Please design a mast that holds a positioning antenna above a drone's arm. The arm is a carbon tube, 40 mm outside; take its axis as the datum.

The antenna weighs 22 g, is 24 mm across, and has an M10 × 0.75 stud 11 mm long with a nut 16 mm across flats. Its foot should stand at least 50 mm above the axis. Its lead drops into the tube through an 8 mm hole straight below. A matching half sits under the tube, 1 mm away at the middle plane, with M4 screws 30 mm to each side of the axis; their heads are 7 mm across. A propeller's tips pass 59 mm from the antenna's axis, measured along the arm.

Flight loads are tiny, but people will grab it. It lives outdoors, in spray. We need 4,000 a year.

Rough hands set the shape, since 22 g hardly loads it. A hollow cone, 33 mm across at its foot and 30 mm at the top, stands on a half shell 30 mm long. The top is 59 mm above the tube's axis. The 2.6 mm wall leaves room inside for the nut, which goes in from below before the collar meets the tube, and for the lead on its way to the tube's hole.

Glass-filled nylon is stiff, doesn't rust and moulds in one shot with its webs, which suits 4,000 a year. The top is 3.4 mm thick under the antenna.

The ears are 4 mm thick and start 0.5 mm above the middle plane, so the screws close on the tube and not on the other half. From each ear two thin webs climb to the mast and carry a sideways pull down to the screws. They stand 11 mm apart, so a 7 mm screw head and its key pass between them.

The part in FreeCAD (millimetres):

```python
"""Upper collar."""

import FreeCAD as App
import Part
from FreeCAD import Vector
import math

DRAFT = 1.0
LEAST_DRAFT = 0.6
CLEAR = {3: 3.4, 4: 4.5, 5: 5.5, 6: 6.6}
TUBE_D = 40
COLLAR_LONG = 30
COLLAR_R = 23.5
COLLAR_EAR = 36
COLLAR_SCREW = 30
MAST_HIGH = 59
MAST_D = 30
UP = Vector(0, 0, 1)
DOWN = Vector(0, 0, -1)
SIDES = (-1, 1)


def tan(degrees):
    return math.tan(math.radians(degrees))


def outline(x0, x1, y0, y1, z, r=0):
    """The rectangular wire at height z, with corners of radius r."""
    corners = [Vector(x0, y0, z), Vector(x1, y0, z), Vector(x1, y1, z), Vector(x0, y1, z)]
    if not r:
        return Part.makePolygon(corners + corners[:1])
    arcs = []
    for k, p in enumerate(corners):
        back = (corners[k - 1] - p).normalize() * r
        ahead = (corners[(k + 1) % 4] - p).normalize() * r
        middle = p + (back + ahead) * (1 - math.sqrt(0.5))
        arcs.append(Part.Arc(p + back, middle, p + ahead).toShape())
    edges = []
    for here, following in zip(arcs, arcs[1:] + arcs[:1]):
        edges += [here, Part.makeLine(here.Vertexes[-1].Point, following.Vertexes[0].Point)]
    return Part.Wire(edges)


def tapered(x0, x1, y0, y1, z, height, draft=DRAFT, r=0):
    """An extrusion of that outline from height z, which narrows by its draft."""
    ends = []
    for h in (0, height):
        inset = h * tan(draft)
        ends.append(outline(x0 + inset, x1 - inset, y0 + inset, y1 - inset, z + h, r - inset if r else 0))
    return Part.makeLoft(ends, True, True)


def lying_cylinder(r, length):
    """A cylinder along the x axis, centred on the origin."""
    return Part.makeCylinder(r, length, Vector(0, 0, -length / 2)).rotated(Vector(0, 0, 0), Vector(0, 1, 0), 90)


def hollow_edges(piece):
    """Where two faces meet at an inside corner, between x = -12 and x = 12."""
    edges = []
    for edge in piece.Edges:
        faces = piece.ancestorsOfType(edge, Part.Face)
        middle = edge.discretize(3)[1] if len(faces) == 2 else None
        if middle is None or abs(middle.x) > 12:
            continue
        a, b = [face.normalAt(*face.Surface.parameter(middle)) for face in faces]
        # only at an inside corner is there material on this side of the edge
        if a.cross(b).Length > 0.1 and piece.isInside(middle + (a - b) * 0.01, 1e-6, False):
            edges.append(edge)
    return edges


COLLAR_GAP, COLLAR_EAR_THICK, COLLAR_WALL, COLLAR_ROUND = 0.5, 4, 2.6, 0.5


def collar_cone(high, d, inset):
    """The mast of a collar, which rises from the saddle."""
    top = high - inset * 1.3
    cone = Part.makeCone(COLLAR_LONG / 2 + 1.5 - inset, d / 2 - inset, top - 10, Vector(0, 0, 10))
    return cone.makeFillet(2, [e for e in cone.Edges if abs(e.CenterOfMass.z - top) < 1e-4])


def collar(high, d, stud):
    half = lying_cylinder(COLLAR_R, 2 * COLLAR_LONG)
    ears = tapered(-COLLAR_LONG, COLLAR_LONG, -COLLAR_EAR - 2, COLLAR_EAR + 2, 0, COLLAR_GAP + COLLAR_EAR_THICK)
    half = half.fuse(ears).removeSplitter()

    # webs from the ears up to the mast
    rise = COLLAR_EAR * (high - 14 - 5) / (COLLAR_EAR - (d / 2 - 6))
    gable = Part.Face(Part.makePolygon([
        Vector(-COLLAR_LONG, -2 * COLLAR_EAR, 5 - rise),
        Vector(-COLLAR_LONG, 2 * COLLAR_EAR, 5 - rise),
        Vector(-COLLAR_LONG, 0, 5 + rise),
        Vector(-COLLAR_LONG, -2 * COLLAR_EAR, 5 - rise),
    ])).extrude(Vector(2 * COLLAR_LONG, 0, 0))
    for side in SIDES:
        x0, x1 = sorted((side * 5.5, side * 8.2))
        web = tapered(x0, x1, -COLLAR_EAR - 2, COLLAR_EAR + 2, 0, high - 14, LEAST_DRAFT)
        half = half.fuse(web.common(gable)).removeSplitter()

    half = half.common(tapered(-COLLAR_LONG / 2, COLLAR_LONG / 2, -COLLAR_EAR, COLLAR_EAR, COLLAR_GAP, high, DRAFT, 6))
    half = half.fuse(collar_cone(high, d, 0)).removeSplitter()
    half = half.cut(collar_cone(high, d, COLLAR_WALL))
    half = half.cut(lying_cylinder(TUBE_D / 2, 3 * COLLAR_LONG)).removeSplitter()

    half = half.Solids[0]
    half = half.makeFillet(COLLAR_ROUND, hollow_edges(half))

    for side in SIDES:
        half = half.cut(Part.makeCylinder((CLEAR[4] + 0.3) / 2, 6, Vector(0, side * COLLAR_SCREW, 0), UP))
    return half.cut(Part.makeCylinder((stud + 0.3) / 2, 6, Vector(0, 0, high), DOWN))


MAST_STUD = 10

result = collar(MAST_HIGH, MAST_D, MAST_STUD)
Part.show(result)
```
